This housing carries a gyroplane's rotor shaft and tilts with it. The datum is where the shaft's axis crosses the tilt axis, x along the tilt axis, y aft. Two 25 × 47 × 12 bearings with a 29 mm spacer fill z = -28 to 25; 1,236 N of lift pulls them up, and gears below load the lower one with 2.5 kN sideways. A drive plate closes the underside at -28 with M5 screws at x = ±28, y = ±20, and 4 mm dowels at (-30, -10) and (30, 10). Two 10 mm pivot pins enter along x, locked by upright 4 mm pins at x = ±29.5. The fork's bushes leave 70.2 mm between them, and its crossbar is 44 mm aft; the housing swings 5° forward and 20° aft. A speed sensor stands at z = 28 on an M3 screw at (-27.5, 12). 12 a year.

Both bearings must be in line and the lift must not rest on a ring or a screw. So the 47 mm seat is bored in one pass from below, and ends in a 3 mm lip on top that holds the upper bearing down. The lip sees 1,236 / (π × 47 × 3) = 2.8 MPa. The drive plate shuts the open end.

The block is 70 × 57 × 56 mm, milled from 7075-T6 for stiffness at low weight. Across the fork, 70 mm leaves 0.1 mm at each bush. Fore and aft, 57 mm puts the corners 40 mm from the tilt axis, so they pass the crossbar at 44 mm at any angle. The wall is 5 mm there and 11.5 mm at the pivots, which gives the pins their seats.

The holes for the locking pins are drilled from both ends into the pivot seats. Four M5 threads, 12 mm deep, and two reamed dowel holes, 8 mm deep, lie beside the bore in the corners and sides.

The part in CadQuery (millimetres):

```python
"""Bearing housing. Upside down: the lip at z = 0 takes the rotor's lift."""

import cadquery as cq

SIDES = (-1, 1)
PITCH = {3: 0.5, 4: 0.7, 5: 0.8, 6: 1, 8: 1.25}
LEAD = 0.5  # lead-in chamfer


def corners(a, b):
    return [(i * a, j * b) for i in SIDES for j in SIDES]


PIVOT_D = 10
PIVOT_LOCK_X = 29.5
PIVOT_LOCK = (4, 40)
HOUSING, HOUSING_LIP, HOUSING_SCREWS, HOUSING_DOWELS, DOWEL = (70, 57, 56), 3, corners(28, 20), [(-30, -10), (30, 10)], (4, 16)
PICKUP_AT = (27.5, 0)
BEARINGS = {"6005": (25, 47, 12)}


def blind_hole(d, depth, drill_d, drill_depth):
    """Cutter from z = 0 down: the finished hole and the drill's pointed end below it."""
    r = drill_d / 2
    drill = (
        cq.Workplane("XZ")
        .polyline([(0, 0), (r, 0), (r, -drill_depth), (0, -drill_depth - 0.3 * drill_d)])
        .close()
        .revolve(360, (0, 0), (0, 1))
    )
    return cq.Workplane("XY").circle(d / 2).extrude(-depth).union(drill)


def tapped_hole(d, depth):
    """The drill's full diameter goes on under a blind thread."""
    return blind_hole(d, depth, d - PITCH[d], depth + 3.5 * PITCH[d])


def reamed_hole(d, depth):
    return blind_hole(d, depth, d - 0.2, depth)


def bearing_bore(d, length, lip):
    """From z = 0 up: the seat of two bearings, open at the top, with a lip below."""
    return (
        cq.Workplane("XZ")
        .polyline([(0, -1), (d / 2 - 3, -1), (d / 2 - 3, lip), (d / 2, lip), (d / 2, length - LEAD), (d / 2 + LEAD, length), (0, length)])
        .close()
        .revolve(360, (0, 0), (0, 1))
    )


w, length, h = HOUSING
housing = (
    cq.Workplane("XY")
    .box(w, length, h, centered=(True, True, False))
    .edges("|Z")
    .fillet(7)
    .cut(bearing_bore(BEARINGS["6005"][1], h, HOUSING_LIP))
)

# pivot bores in both sides, and the lock holes that cross them
pivots = cq.Workplane("YZ", origin=(0, 0, h / 2)).circle(PIVOT_D / 2).extrude(w / 2 + 2, both=True)
locks = (
    cq.Workplane("XY", origin=(0, 0, -2))
    .pushPoints([(s * PIVOT_LOCK_X, 0) for s in SIDES])
    .circle(PIVOT_LOCK[0] / 2)
    .extrude(h + 4)
)
housing = housing.cut(pivots).cut(locks)

# foot screws and dowels
for x, y in HOUSING_SCREWS:
    housing = housing.cut(tapped_hole(5, 12).translate((x, y, h)))
for x, y in HOUSING_DOWELS:
    housing = housing.cut(reamed_hole(DOWEL[0], DOWEL[1] / 2).translate((-x, y, h)))

# pickup screw, from below
pickup = tapped_hole(3, 8).rotate((0, 0, 0), (1, 0, 0), 180)
housing = housing.cut(pickup.translate((PICKUP_AT[0], 12, 0)))

result = housing
```
